- Joins two valves in the return line of a small hydraulic lift: a throttle valve and, after it, a solenoid valve.
- Both have compression ends for 14 mm tube, in line with each other. Their mouths are 78 mm apart, and each takes 14 mm of tube.
- Mineral oil, at up to 16 bar when the solenoid valve is shut.
- The solenoid valve weighs 1.2 kg, with its middle 66 mm from its mouth. During assembly this pipe may carry it alone.
- A thin cable is tied alongside.
- Room temperature to warm.
- 30 a year.

The fittings ask for a straight 14 mm tube of 78 + 2 x 14 = 106 mm. What remains open is material and wall.

Copper tube with a 1.5 mm wall suits oil at this pressure. The cutting ring bites into it easily, it doesn't rust, and it saws cleanly. At 16 bar the hoop stress is 1.6 x 11 / (2 x 1.5) = 6 MPa.

The valve's weight matters more. Hanging from the throttle valve's mouth, 12 N at 144 mm gives 1.7 N·m. On the tube's section modulus of 167 mm³ that is 10 MPa, which even soft copper bears.

Both ends are sawn square and left plain, so that the tube seats at the bottom of each socket. The 11 mm bore adds no resistance worth counting next to the throttle.

CAD program (FreeCAD, mm):

```python
"""Solenoid pipe."""

import FreeCAD as App
import Part
from FreeCAD import Vector

TUBE_D = 14
TUBE_BORE = 11
SOCKET = 14
VALVE = 42
SOLENOID = 66
THROTTLE_AT = 168
SOLENOID_AT = 354


def ring(d, hole, h):
    outer = Part.makeCylinder(d / 2, h, Vector(0, 0, 0))
    return outer.cut(Part.makeCylinder(hole / 2, h, Vector(0, 0, 0)))


between_mouths = SOLENOID_AT - SOLENOID - THROTTLE_AT - VALVE

result = ring(TUBE_D, TUBE_BORE, between_mouths + 2 * SOCKET)
Part.show(result)
```
